- Closes the open back of a robot's elbow housing, over a motor, plugs and cables.
- Datum: the forearm's roll axis where it meets the housing's flat back face. First number across, second up.
- The face is a rim, at least 5 mm wide, round an opening from −52.5 to 94.5 across and from −47.5 to 60.5 up. The opening's corners are rounded: lower left 25.5, lower right 8, upper right 37.5, upper left 8.
- Four M4 pillars stand 40 mm out of the face, at (−39, 47), (−39, −18), (76, −37) and (20, 49).
- A cable bundle bows out about 37 mm behind the face.
- Dust must stay out. A gasket paste is used on the face.
- Fitters take it off often, and it gets knocked.
- It must not feed a fire.
- 600 needed each year.

At 600 a year a simple mould pays, and a cup that draws straight off needs only two plates. The material is flame-retardant ABS, moulded in black so that scratches don't show a second colour.

The outline runs 4.5 mm outside the opening, so the cover's edge lies wholly on the rim. The wall is 2.5 mm throughout. The cup is 42.5 mm high, so its roof rests on the ends of the 40 mm pillars and the cables keep about 3 mm of air.

Four Ø4.5 holes in the roof take the screws. They pull the roof onto the pillars and the rim onto the gasket, so the cover needs no bosses of its own, which would leave sink marks. The sides have 1° of draft. The outer edge is rounded by 10 mm and the inner by 7.5 mm, which keeps the wall even and takes knocks better than a sharp corner.

CAD program (CadQuery, mm):

```python
"""Elbow cover. Its open edge lies on z = 0, with x across and y up; the forearm's roll axis is at x = 0, y = 110."""

import cadquery as cq

DRAFT = 1
CLEAR = {3: 3.4, 4: 4.5, 5: 5.5, 6: 6.6, 8: 9}
ELBOW_NEAR = -59
ELBOW_FAR = 101
ELBOW_UNDER = 56
ELBOW_TOP = 177
REAR_PILLAR, REAR_PILLARS = 40, ((-39, 157), (-39, 92), (76, 73), (20, 159))
COVER_WALL = 2.5


def elbow_box(inset, r=12):
    near, far = ELBOW_NEAR + inset, ELBOW_FAR - inset
    under, top = ELBOW_UNDER + inset, ELBOW_TOP - inset
    r_under, r_top = 32 - inset, 44 - inset
    return (
        cq.Workplane("XY")
        .moveTo(near + r_under, under)
        .lineTo(far - r, under)
        .tangentArcPoint((far, under + r), relative=False)
        .lineTo(far, top - r_top)
        .tangentArcPoint((far - r_top, top), relative=False)
        .lineTo(near + r, top)
        .tangentArcPoint((near, top - r), relative=False)
        .lineTo(near, under + r_under)
        .tangentArcPoint((near + r_under, under), relative=False)
        .close()
    )


def dome(outline, height, edge):
    return outline.extrude(height, taper=DRAFT).faces(">Z").edges().fillet(edge)


def pins(pairs, d, start, end):
    """Holes that the mould's pins form."""
    return (
        cq.Workplane("XY", origin=(0, 0, start))
        .pushPoints(pairs)
        .circle(d / 2)
        .extrude(end - start, taper=-DRAFT)
    )


height = REAR_PILLAR + COVER_WALL

outside = dome(elbow_box(2, 13), height, 10).cut(
    pins(REAR_PILLARS, CLEAR[4], height - COVER_WALL, height + 1)
)
room = dome(elbow_box(2 + COVER_WALL, 13 - COVER_WALL), height - COVER_WALL, 10 - COVER_WALL)

result = outside.cut(room)
```
